Each tool set has two wheels, and each wheel rubs on a washer at either side: four a set, 1,200 a year, all alike.

Take the axle as datum. The washer lies on a flat pocket wall, 1.1 mm from the centred wheel's side; the wheel needs 0.1 mm of that as play. A bearing cup 12 mm across stands 0.7 mm out of the wall. The pocket ends 16.5 mm from the axle, above it in one housing and below it in the other. An oil hole, 3.2 mm across, is centred on the wall's surface 8.5 mm to one side and runs on at least 1.4 mm past the pocket's end. On the open side the housing's face is 7.8 mm from the axle in the tighter of the two housings.

The smaller wheel's side face has a radius of 10.7 mm. It presses with 1 kN at up to 500 rpm. Oil comes down the hole, or from a can at the open side, and must reach the rubbing face and the bearing.

Phosphor bronze runs against hardened steel with little oil, and 1 mm sheet fills the room and leaves the 0.1 mm of play. The outline is laser-cut from hard-rolled sheet and tumbled, so it carries no bends or steps.

A 12.1 mm bore centres the washer on the cup. The body is 21.5 mm wide and covers most of the smaller wheel's face: about 200 mm² in contact, so 1,000 / 200 = 5 MPa. At 500 rpm that is about 2.2 MPa m/s, which needs steady oiling.

To stop it turning, a tang 2.2 mm wide reaches 17.5 mm from the axle, half of it inside the oil hole beyond the pocket's end. The other end is cut flat at 7.3 mm, 0.5 mm under the housing's face.

Two slots, 1.5 mm wide, open into the bore. One comes from the oil hole, the other from the open side for the can. Slots and tang are wider than the sheet is thick, so they cut cleanly.

The part in OpenSCAD (millimetres):

```openscad
// Thrust washer. Lies on the pocket's wall, centred by the cup and kept from turning by its tang
// Origin on the axle, y toward the pocket's end

$fn = 96;

// CuSn8, cut flat under the housing's face
WASHER_D = 21.5;
WASHER_BORE = 12.1;
WASHER_T = 1;
WASHER_FLAT = 7.3;
TANG_W = 2.2;
TANG_L = 2;
OIL_SLOT_W = 1.5;  // in the washer
POCKET_DEPTH = 16.5;  // from the axle
WAY_Y = 8.5;

module washer() {
    linear_extrude(WASHER_T)
        difference() {
            union() {
                circle(d = WASHER_D);
                translate([-WASHER_D / 2, 0])
                    square([WASHER_D, POCKET_DEPTH - TANG_L / 2]);
                translate([WAY_Y, POCKET_DEPTH])
                    square([TANG_W, TANG_L], center = true);
            }
            translate([-WASHER_D / 2, -WASHER_FLAT - WASHER_D])
                square(WASHER_D);
            circle(d = WASHER_BORE);
            square([WAY_Y, OIL_SLOT_W]);  // from the oil way to the thrust face and the needles
            translate([-OIL_SLOT_W / 2, -WASHER_D])
                square([OIL_SLOT_W, WASHER_D]);  // from the open side, for the oil can
        }
}

washer();
```
